- Partition between two air chambers in a vacuum lifting head. A release valve closes its opening from above.
- Datum: axis of the lower chamber, a steel tube 100 mm outside and 94 mm inside. The part closes the tube's top end.
- Valve spindle: 8 mm diameter, vertical, 25 mm off the datum, with 10 mm of stroke. It must be guided here; its other guide is in a floor 40 mm below.
- Valve seal: a flat rubber ring, 36 mm inside and 50 mm outside, lands on the upper face round the spindle.
- Return spring: 12.5 mm outside, stands round the spindle on this part and presses with up to 33 N.
- Free passage when open: at least 1,100 mm².
- Pressure difference: 45 kPa at most. Dusty air.
- Quantity: 40 a year.

The opening, the spindle's guide and the spring's seat all want the same spot. I cut a 44 mm port and leave a narrow bridge across it with a 15 mm hub in the middle. The hub guides the spindle in an 8.1 mm hole and carries the spring. About 1,220 mm² stays open.

The port can't grow. Its edge already reaches the tube's inner wall, and the rubber ring has 3 mm of land outside it.

The bridge is 4 mm wide in 4 mm sheet. Taken as a simple beam, 33 N in the middle of 44 mm stresses it to 34 MPa. S235 cut by laser and welded to the tube is enough. The weld can shift the hub, so the laser cuts the guide to 7 mm only, not to the 8.1 mm drawn, and it is drilled and reamed to size afterwards in line with the one in the floor. Otherwise the spindle would bind.

The model, in build123d:

```python
"""Chest roof. The partition between the two chambers; a bridge across its port guides the release spindle."""

from build123d import *

CHEST_D = 100
CHEST_ROOF = 4
CHEST_Y = 25
ROOF_PORT, ROOF_HUB, ROOF_BRIDGE = 44, 15, 4  # leaves 1,220 mm2 open between the chambers
VENT_Y = 50
VENT_STEM = 8
VENT_GUIDE = VENT_STEM + 0.1

with BuildPart() as roof:
    with BuildSketch():
        Circle(CHEST_D / 2)
        with Locations((0, VENT_Y - CHEST_Y)):
            Circle(ROOF_PORT / 2, mode=Mode.SUBTRACT)
            Rectangle(ROOF_PORT, ROOF_BRIDGE)
            Circle(ROOF_HUB / 2)
            Circle(VENT_GUIDE / 2, mode=Mode.SUBTRACT)
    extrude(amount=CHEST_ROOF)

result = roof.part
```
